A small motor slide hangs under a deck. This block closes either end of it: it holds one end of the lead screw and of both guide rods, and it is the carriage's hard stop.

Datum is the lead screw's axis at the block's inner face. The deck lies 9.5 mm above, with M3 countersunk holes 9 mm to each side and 4 mm behind the inner face; its screws reach 5 mm in. The screw's 4 mm journal runs in a 684 bearing (4 x 9 x 4 mm), flush with the inner face, and may pass right through. The rods are 4 mm across, 16 mm to each side, and 154 mm long, with 0.3 mm chamfers. They must set the inner faces of two blocks 144 mm apart. The screw's thicker part between these faces is 143.6 mm long, and needs the 0.4 mm of end float. Folded boom parts pass 10 mm below the axis.

A stalled drive pushes the block outward with 70 N. It works once, in vacuum, after a 20 g launch. Eight blocks a year.

The screw and rods bind unless their three seats are parallel and correctly spaced, so I cut all three from the inner face in one set-up. The block is milled 6061-T6, 46 x 17.5 x 8 mm. It reaches 8 mm below the axis, 2 mm clear of the boom.

Each rod seat is a blind hole with 5 mm of full depth. The rods bottom on its step, which is milled flat, and so set the blocks apart without a gauge. The hole under the step is only 3 mm across, because the rods' flat ends are 3.4 mm: they land on the step at 5 mm, and 154 - 2 x 5 gives 144 mm. Into a 3.8 mm hole each end would sink by 0.2 mm, and 154 - 2 x 5.2 leaves 143.6 mm. That would take all of the screw's end float, and the screw could bind. The bearing's seat is 9.03 mm across, for a bond that doesn't squeeze the ring, and a 7.6 mm hole behind it lets the journal through.

Two M3 threads in the top face take the stop load. 70 N at 9.5 mm tips the block with 665 N mm; over the 4 mm from screw to edge that is 166 N, or 83 N a screw.

The model, in build123d:

```python
"""End block. The lead screw is the Z axis, z = 0 is the inner face, and Y points up to the deck."""

import math
from functools import cache
from build123d import *

DECK_IN = 45.5
PITCH = {2: 0.4, 2.5: 0.45, 3: 0.5, 6: 1}
LEAD_IN = 0.3
BOND_GAP = 0.03
THREAD_DEPTH = 7
SCREW_Z = 36
ROD_D = 4
ROD_OFFSET = 16
ROD_SEAT = 5
ROD_PLAY = 0.02
BLOCK_W, BLOCK_T, BLOCK_DROP, BLOCK_SCREW = 46, 8, 8, 9
SLIDE_BEARING = (4, 9, 4)


def aim(point, way):
    """A place at point whose Z looks along way."""
    return Location(Plane(point, z_dir=way))


def beside(centre, offset):
    return [(centre[0] - offset, centre[1]), (centre[0] + offset, centre[1])]


@cache
def blind(d, depth, core=None, extra=0.0, lead_in=0.0):
    """A blind hole down from z = 0: d to depth, then its drill goes on by extra and ends in its point."""
    r = (core or d) / 2
    mouth = [(d / 2 + lead_in, 0), (d / 2, -lead_in)] if lead_in else [(d / 2, 0)]
    step = [(r, -depth), (r, -depth - extra)] if extra else []
    with BuildPart() as hole:
        with BuildSketch(Plane.XZ):
            Polygon((0, 0), *mouth, (d / 2, -depth), *step, (0, -depth - extra - r * math.tan(math.radians(31))), align=None)
        revolve()
    return hole.part


def tapped(d, depth=THREAD_DEPTH):
    return blind(d, depth, d - PITCH[d], 2 * PITCH[d])


bore, outside, width = SLIDE_BEARING
with BuildPart() as block:
    with Locations((0, -BLOCK_DROP)):
        Box(BLOCK_W, DECK_IN - SCREW_Z + BLOCK_DROP, BLOCK_T, align=(Align.CENTER, Align.MIN, Align.MAX))
    Hole(outside / 2 - 0.7)
    CounterSinkHole((outside + BOND_GAP) / 2, outside / 2 + LEAD_IN, width, counter_sink_angle=90)
    with Locations(beside((0, 0), ROD_OFFSET)):
        add(blind(ROD_D + ROD_PLAY, ROD_SEAT, ROD_D - 1, 0.6, LEAD_IN), mode=Mode.SUBTRACT)  # the step is milled flat; a rod's chamfered end, 3.4 across, lands on it
    with Locations([aim((x, DECK_IN - SCREW_Z, -BLOCK_T / 2), (0, 1, 0)) for x in (-BLOCK_SCREW, BLOCK_SCREW)]):
        add(tapped(3), mode=Mode.SUBTRACT)

result = block.part
```
